The tilting head of a robot is heavy at the front, where its screen sits. Two arms reach back past the tilt axis, and each needs a weight on its outer face that gives at least 0.5 N m about that axis when the head is level. Each arm's tail is 30 mm high, centred 18 mm below the axis, and ends 130 mm behind it. It has two M5 threads, 92 and 118 mm behind the axis. Stay within 160 mm of the axis and 40 mm of the arm's face, so that the weight keeps clear of the shoulders as the head tilts. It is in plain view and gets wiped. The head moves at up to 60 degrees a second. A hundred robots are built a year, which makes 200 weights.

Only mass in the right place counts here, so a sawn block of mild steel is enough. It measures 50 x 70 x 20 mm and weighs 0.54 kg. Centred 105 mm behind the axis, it gives 0.54 x 9.81 x 0.105 = 0.56 N m. In aluminium the same moment would take nearly three times the volume.

The 70 and 20 mm are bar sizes, so each piece needs two saw cuts, two drilled holes and its edges chamfered. The block stands taller than the arm, which keeps it short and close to the tail's end, where each gram does most. Its far corner stays 140 mm from the axis, and it stands 20 mm out from the arm.

Plain 5.5 mm holes, 26 mm apart, let M5 screws pass into the arm. The steel is powder coated black. Blackening would hold off rust only while it is kept oiled, and wiping takes the oil away. The coat is about 0.1 mm thick and leaves 5.3 mm in the holes, so the screws still pass. They go in with thread locker, so that they don't work loose if the coat settles under their heads.

All the block's outer edges have a 1 mm chamfer. Left sharp, they could cut the hand that wipes it or that the moving head meets, and the powder would cover them only thinly. The chamfers take off 2 g and leave the moment at 0.56 N m.

The model, in CadQuery:

```python
"""Counterweight.

Its origin lies on the arm's outer face, 105 behind the tilt axis and 18 below it; x points backward and z out from the arm.
"""

import cadquery as cq

WEIGHT, WEIGHT_AT, WEIGHT_SCREWS = (20, 50, 70), (105, -18), (92, 118)
WEIGHT_EDGE = 1  # broken for the hand and the powder coat
CLEAR = {3: 3.4, 4: 4.5, 5: 5.5, 6: 6.6, 8: 9}

WEIGHT_HOLES = [(y - WEIGHT_AT[0], 0) for y in WEIGHT_SCREWS]

weight = (
    cq.Workplane("XY")
    .box(WEIGHT[1], WEIGHT[2], WEIGHT[0], centered=(True, True, False))
    .edges()
    .chamfer(WEIGHT_EDGE)
    .faces(">Z")
    .workplane(origin=(0, 0, WEIGHT[0]))
    .pushPoints(WEIGHT_HOLES)
    .hole(CLEAR[5])
)

result = weight
```
